- A small quadcopter's guard ring stands on four of these, one per arm. They are also its feet when no battery is fitted.
- Datum: x outward from the craft's centre, z up from the frame plate's underside.
- Plate: 2 mm thick, arm end at x = 56.5. Slots 2.1 mm wide run from x = 34.1 to 39.3 and 45.0 to 52.8.
- Motor: screwed on after the post, axis at x = 45. Its base offers a stop face at x = 48.9, up to z = 4. Screw heads under the plate leave a 2.8 mm gap along the arm. The motor's bell turns above z = 6, out to x = 51.75.
- Speed controller: on foam tape over the arm, underside at z = 4, outer end at x = 34.5. It stays on when a post is replaced.
- Propeller: reaches x = 70.5, between z = 13 and 18.
- Ring: 2 mm thick, underside at z = 17.8, with a slot 2.1 mm wide from x = 74.9 to 78.4. A rubber band of 1.3 mm cord holds it down and must catch on the post above and below it.
- Pad and screw heads reach z = -2; the battery strap across the pad reaches about z = -3.5.
- Load: 30 N inward at z = 18.8.
- Must be replaceable without soldering. 2,000 a year; no carbon cutting in the shop.

The slots and the narrow gap between screw heads call for a thin plate on edge, so the post is milled from 2 mm phenolic sheet. It is light, and its whole shape lies in one plane.

Two hooks rise through the slots and slide outward, with 2 mm lips over the plate. The motor then stands behind the heel at x = 49.0 and locks the post with 0.1 mm of play. Drilled corners let the hooks seat square.

The keel is 4 mm deep, which keeps the pad and the strap off the floor, the strap by about 0.5 mm. Outside the arm the post sweeps up 3 mm clear of the propeller. A nib carries the ring and catches the band below it; the peg runs on 8.7 mm above the ring for the band's other end.

If one post takes the whole knock, 30 N x 20.8 mm on a 4 x 2 mm section gives 117 MPa. That is about where phenolic breaks, so the ring must share the load, and this needs a test.

The model, in CadQuery:

```python
"""Guard post, drawn flat: x as in the brief, y up from the floor, which is 4 mm below the plate's underside."""

import cadquery as cq

ARM = 45                      # centre to rotor axis
SHEET = 2
KEEL = 4                      # depth of a post under the plate
DECK = KEEL + SHEET           # top of the plate
ARM_END = 56.5
SLOT_W, RELIEF_D, RELIEF_IN = SHEET + 0.1, 1.1, 0.35      # slots for 2 mm sheet, with drilled corners
STOP_X, STOP_PLAY = 3.9, 0.1  # the flat on the motor base, from the rotor axis
HEEL_X, HEEL_H = ARM + STOP_X + STOP_PLAY, 1.2            # under the bell
TABS = [(36.3, 39.3, 2.2), (HEEL_X, 52.8, 1.7)]
TAB_X = 51.8
TAB_LIP = 2
LIP_R = 0.3
LIP_Z = KEEL + SLOT_W         # underside of a hook's lip
RING_Z = 21.8                 # underside of the ring
PEG_IN, PEG_OUT, POST_H, TIP_W = 75, 78.3, 32.5, 1.9
NIB_X, NIB_H = 73.6, 1.6      # carries the ring, and hooks the elastic
POST_BELLY = [(32.5, 2.6, 0.6), (42, 0.6, 10), (46, 0, 10), (60, 0, 30), (74, 3.2, 12), (PEG_OUT, RING_Z - 1, 8)]
POST_BACK = [(74.6, 19.2, 0.9), (71, 7.8, 8), (ARM_END + 2, KEEL, 10)]


def outline(corners):
    """A face through the corners (x, y, radius)."""
    points = [c[:2] for c in corners]
    sketch = cq.Sketch().polygon([*points, points[0]])
    for x, y, radius in corners:
        if radius:
            sketch = sketch.reset().vertices(cq.selectors.NearestToPointSelector((x, y, 0))).fillet(radius)
    return sketch.reset()


POST_CORNERS = [*[c for back, neck, _ in TABS for c in ((neck, KEEL, 1, 1), (neck, LIP_Z, 1, -1), (back, KEEL, -1, 1))], (PEG_IN, RING_Z, -1, 1)]
POST_RELIEFS = [(x + dx * RELIEF_IN, z + dz * RELIEF_IN) for x, z, dx, dz in POST_CORNERS]


def post_outline():
    inner, outer = ([(neck, KEEL, 0), (neck, LIP_Z, 0), (neck + TAB_LIP, LIP_Z, LIP_R), (neck + TAB_LIP, DECK + height, 1)] for _, neck, height in TABS)
    (back, _, inner_h), (_, _, outer_h) = TABS
    heel = [(TAB_X, DECK + outer_h, 0.6), (TAB_X - 1, DECK + HEEL_H, 0.8), (HEEL_X, DECK + HEEL_H, 0.3), (HEEL_X, KEEL, 0)]
    hooks = [*outer, *heel, *inner, (back, DECK + inner_h, 1), (back, KEEL, 0)]
    peg = [(PEG_OUT, RING_Z + SHEET, 0), (PEG_IN + TIP_W - 0.1, POST_H, 0.9), (PEG_IN, POST_H, 0.9), (PEG_IN, RING_Z, 0)]
    nib = [(NIB_X, RING_Z, 0.3), (NIB_X, RING_Z - NIB_H, 0.4)]
    return outline([*POST_BELLY, *peg, *nib, *POST_BACK, *hooks, (POST_BELLY[0][0], KEEL, 0.3)])


result = (
    cq.Workplane("XY")
    .placeSketch(post_outline())
    .extrude(SHEET)
    .pushPoints(POST_RELIEFS)
    .circle(RELIEF_D / 2)
    .cutThruAll()
)
```
